On the front of the saw's head, this part guides a vertical 20 mm square stainless bar that carries the upper blade guide. Measured forward from its mounting face, the bar's rear face lies at 14 mm and its front face at 34 mm. A sprung pad and its gap need another 29 mm in front of the bar, behind a cover plate held by M5 screws. The pad's two springs stand 77 mm above and below the part's middle. Between the part and the head lies a 1 mm shim, bedded in sealing compound, whose thickness sets the guide to the blade. The part is fixed from inside the head by three M8 screws on the bar's centre line, 65 mm apart, which reach 13.4 mm past the mounting face. The head's front is 205 mm high. At the bar's lowest setting, 50 N pushes sideways on the guide 544 mm below the part. It is washed daily; 800 are needed a year.

Long guidance matters most here, because any play is magnified at the guide. I use nearly the full height of the head, 198 mm. With 0.2 mm of side play, the guide can then sway 0.2 x (198 + 2 x 544) / 198 = 1.3 mm in all.

The block is sawn from 6061-T6 flat bar and milled with one open groove, 20.2 mm wide and 49 mm deep. The bar, pad and springs all go in from the front. 

The groove leaves a 14 mm web behind the bar. That is enough thread for the M8 screws, whose ends stay 0.6 mm short of the bar with the 1 mm shim. A thinner shim brings them nearer, and below 0.4 mm they would meet the bar; a second 1.6 mm washer under each head then draws them back. At 50 mm overall width, each side wall is 14.9 mm thick and takes four M5 threads, 13 mm deep. They stand in pairs 12 mm above and below each spring, where the cover plate is loaded.

The model, in CadQuery:

```python
"""Slide housing.

y = 0 is its front, where the cover plate lies; y runs back to the mounting face at y = 63.
x = 0 is the bar's centre line, and z = 0 the middle of the height.
PULLEY_Y, BLADE_Y, HEAD_Y, BAR_Y, SLIDE_FRONT and SLIDE_Z are places on the whole saw.
"""

from math import radians, tan
import cadquery as cq

PITCH = {4: 0.7, 5: 0.8, 6: 1, 8: 1.25, 10: 1.5, 12: 1.75, 16: 2}
PULLEY_R = 225
PULLEY_Y = 340
BLADE_Y = PULLEY_Y - PULLEY_R
HEAD_Y = 140
BAR = 20
BAR_Y = BLADE_Y
SLIDE_W = 50
SLIDE_D = 63
SLIDE_Z = (1452, 1650)
SLIDE_PLAY = 0.2
SHIM = 1
SLIDE_FRONT = HEAD_Y - SHIM - SLIDE_D
SLIDE_H = SLIDE_Z[1] - SLIDE_Z[0]
PLATE_SCREWS = [(x, z) for x in (-18, 18) for z in (-89, -65, 65, 89)]
SLIDE_SCREWS = (-65, 0, 65)
PLATE_THREAD = 13


def tapped(d, depth):
    """Tapped hole along +Y, with a drilled core that ends in the drill's point."""
    core = round(d - PITCH[d], 1) / 2
    drilled = depth + 3 * PITCH[d]
    return (
        cq.Workplane("XY")
        .polyline([
            (0, 0),
            (d / 2, 0),
            (d / 2, depth),
            (core, depth),
            (core, drilled),
            (0, drilled + core / tan(radians(59))),
        ])
        .close()
        .revolve(360, (0, 0, 0), (0, 1, 0))
    )


housing = cq.Workplane("XY").box(SLIDE_W, SLIDE_D, SLIDE_H, centered=(True, False, True))
housing = housing.cut(
    cq.Workplane("XY").box(
        BAR + SLIDE_PLAY, BAR_Y + BAR / 2 - SLIDE_FRONT, SLIDE_H, centered=(True, False, True)
    )
)

plate_hole = tapped(5, PLATE_THREAD)
for x, z in PLATE_SCREWS:
    housing = housing.cut(plate_hole.translate((x, 0, z)))

housing = housing.cut(
    cq.Workplane("XZ", origin=(0, SLIDE_D, 0))
    .pushPoints([(0, z) for z in SLIDE_SCREWS])
    .circle(8 / 2)
    .extrude(SLIDE_D)
)

result = housing
```
